- Carries the right-hand slides of three drawers in a delivery robot's console; 60 a year.
- Datum: deck top, front face of the back panel, middle plane. Distances run forward, up and outward.
- Slides: backs 173.1 out; heights 179, 275 and 371; M4 screws 80 and 304 forward.
- Deck: M6 screws 75, 175 and 275 forward, 8 mm dowels 105 and 245 forward, all 194 out.
- Back panel: M4 screws 194 out, at heights 74, 404 and 634.
- Guards over the drawers: 4 mm rivets 95 and 295 forward, 28 above each slide.
- An antenna with an M12 stud, 80 forward and 194 out, about 660 up.
- Cable bundles with plugs cross 80 forward, 524 up.
- The plastic shell leaves room to 224 out at 295 forward, and more behind. In front its underside lies 476 up, and from 309 forward it rises rearward at 44°.
- Load: 100 N in the lowest drawer, 50 N in each other, drawn out 300 mm, which puts their centres 498 forward.
- The back panel hangs on the two console walls alone, and carries the shell with its grips. Pushing the robot, 200 kg with its load, up a 6° ramp takes 205 N at the grips, half of it on each wall, about 627 up.

One folded sheet can be wall, foot and flange at once, which keeps slides and deck holes in one part. I take 2 mm 5052, which bends well at a 2 mm radius.

The drawers' load is small. Half the deep drawer's 100 N, centred 194 mm ahead of the front slide screw, puts 50 × 194/224 = 43 N on the rear one, and 50 + 43 = 93 N on the front one. The grips ask more: 103 N rearward at 627 mm is 65 N m, which, taken about the foot's rear end, pulls at the front deck screw with 65 000 × 220/(220² + 120² + 20²) = 226 N. Over the 15 mm from screw head to wall, this bends a 40 mm strip of the foot with 226 × 15/(40 × 2²/6) = 127 MPa. 5052-H32 yields at 160 or more, so the foot holds. Stiffness comes from the bends: a foot along the deck and a flange up the back, both turned outward, since the drawers need the inside clear. They reach 207 mm out, well within the shell. A third tab at the top takes the antenna.

The slide and back-panel screws go into pressed-in M4 nuts, because 2 mm of aluminium is too thin for a thread. The dowel holes have 0.3 mm of play.

The front edge is cut back at 44°, 6 mm clear of the shell. A 100 × 130 mm window with 20 mm corners lets the cables through with their plugs on.

CAD program (FreeCAD, mm):

```python
"""Right console wall. Forward is -x, outward +y and up +z; the deck's top lies at z = 256, the back panel's front face at x = -5."""

import math
import FreeCAD as App
import Part
from FreeCAD import Vector

DECK_TOP = 256
DOWEL_HOLE = 8.3
SENSOR_HOLE = 12.3
SHELL_T = 4
DESK_X, DESK_Z, DESK_SLOPE = -344, 825, 44
SCOOP_DEEP = 82
DRAWER_PITCH = 96
SLIDE_Z = [435 + k * DRAWER_PITCH for k in range(3)]
BOX_HALF = 160
SLIDE_DEEP = 13.1
SLIDE_X = -346
SLIDE_HOLES = (37, 261)
WALL_Y, WALL_T, WALL_TOP, WALL_FLANGE = BOX_HALF + SLIDE_DEEP, 2, 915, 32
WALL_OUT = WALL_Y + WALL_T
BACK_X = -5
BACK_SCREW_Z = (330, 660, 890)
FOOT_X, FOOT_Y, FOOT_DOWEL_X = (-280, -180, -80), 194, (-250, -110)
GUARD_ABOVE = 41
GUARD_RIVET_X = (-300, -100)
WINDOW_X, LEAD_Z = -85, 780  # the leads pass each wall through a window
ANTENNA_X = -85
ANTENNA_Y = 194
ANTENNA_TAB = 36
CLEAR = {3: 3.4, 4: 4.5, 5: 5.5, 6: 6.6, 8: 9}
CLINCH_HOLE = {3: 4.2, 4: 5.4, 6: 8.7}
RIVET_HOLE = 4.2
X, Y, Z = Vector(1, 0, 0), Vector(0, 1, 0), Vector(0, 0, 1)


def holes(places, out, d):
    """Cutters through the sheet, at places on the face that out points away from."""
    return [Part.makeCylinder(d / 2, 3 * WALL_T, place + out * WALL_T, out * -1) for place in places]


def folded(start, corner, end, t, radius):
    """The section of bent sheet along its middle line, with one inside radius."""
    a, b = (start - corner).normalize(), (end - corner).normalize()
    middle = (a + b).normalize()
    centre = corner + (a + b) * (t / 2 + radius)
    outer = radius + t
    p = [start - b * (t / 2), centre - b * outer, centre - a * outer, end - a * (t / 2),
         end + a * (t / 2), centre - a * radius, centre - b * radius, start + b * (t / 2)]
    return Part.Face(Part.Wire([
        Part.LineSegment(p[0], p[1]).toShape(),
        Part.Arc(p[1], centre - middle * outer, p[2]).toShape(),
        Part.LineSegment(p[2], p[3]).toShape(),
        Part.LineSegment(p[3], p[4]).toShape(),
        Part.LineSegment(p[4], p[5]).toShape(),
        Part.Arc(p[5], centre - middle * radius, p[6]).toShape(),
        Part.LineSegment(p[6], p[7]).toShape(),
        Part.LineSegment(p[7], p[0]).toShape(),
    ]))


def desk_point(s, above):
    slope = math.radians(DESK_SLOPE)
    return (DESK_X + s * math.cos(slope) - above * math.sin(slope),
            DESK_Z + s * math.sin(slope) + above * math.cos(slope))


def make_right_console_wall():
    """Carries slides, guards and an antenna; dowelled and bolted to the deck by its foot, and to the back panel by its rear flange."""
    y, tip, bend = WALL_Y + WALL_T / 2, WALL_OUT + WALL_FLANGE, 2 * WALL_T
    (x, z), top = desk_point(0, -SCOOP_DEEP - SHELL_T - 6), WALL_TOP - WALL_T / 2
    rise = math.tan(math.radians(DESK_SLOPE))

    outline = [(SLIDE_X, DECK_TOP + bend), (BACK_X - bend, DECK_TOP + bend), (BACK_X - bend, WALL_TOP - bend),
               (x + (WALL_TOP - bend - z) / rise, WALL_TOP - bend), (SLIDE_X, z + (SLIDE_X - x) * rise)]
    points = [Vector(u, WALL_Y, v) for u, v in outline]
    sheet = Part.Face(Part.makePolygon(points + points[:1])).extrude(Y * WALL_T)
    window = Part.makeBox(100, 3 * WALL_T, 130, Vector(WINDOW_X - 50, WALL_Y - WALL_T, LEAD_Z - 65))
    window = window.makeFillet(20, [e for e in window.Edges if e.BoundBox.YLength > WALL_T])
    sheet = sheet.cut(window)

    u = FOOT_X[0] - 20
    foot = folded(Vector(u, y, DECK_TOP + 10), Vector(u, y, DECK_TOP + WALL_T / 2), Vector(u, tip, DECK_TOP + WALL_T / 2),
                  WALL_T, WALL_T).extrude(X * (FOOT_X[-1] - FOOT_X[0] + 40))
    v = BACK_SCREW_Z[0] - 20
    flange = folded(Vector(BACK_X - 10, y, v), Vector(BACK_X - WALL_T / 2, y, v), Vector(BACK_X - WALL_T / 2, tip, v),
                    WALL_T, WALL_T).extrude(Z * (BACK_SCREW_Z[-1] - BACK_SCREW_Z[0] + 40))
    u = ANTENNA_X - ANTENNA_TAB / 2
    tab = folded(Vector(u, y, top - 10), Vector(u, y, top), Vector(u, tip, top), WALL_T, WALL_T).extrude(X * ANTENNA_TAB)
    wall = sheet.multiFuse([foot, flange, tab]).removeSplitter()

    cutters = holes([Vector(ANTENNA_X, ANTENNA_Y, WALL_TOP)], Z, SENSOR_HOLE)
    cutters += holes([Vector(u, FOOT_Y, DECK_TOP + WALL_T) for u in FOOT_X], Z, CLEAR[6])
    cutters += holes([Vector(u, FOOT_Y, DECK_TOP + WALL_T) for u in FOOT_DOWEL_X], Z, DOWEL_HOLE)
    cutters += holes([Vector(BACK_X, FOOT_Y, v) for v in BACK_SCREW_Z], X, CLINCH_HOLE[4])
    cutters += holes([Vector(SLIDE_X + u, WALL_OUT, v) for v in SLIDE_Z for u in SLIDE_HOLES], Y, CLINCH_HOLE[4])
    cutters += holes([Vector(u, WALL_OUT, v + GUARD_ABOVE - 13) for v in SLIDE_Z for u in GUARD_RIVET_X], Y, RIVET_HOLE)
    return wall.cut(cutters).removeSplitter()


result = make_right_console_wall()
Part.show(result)
```
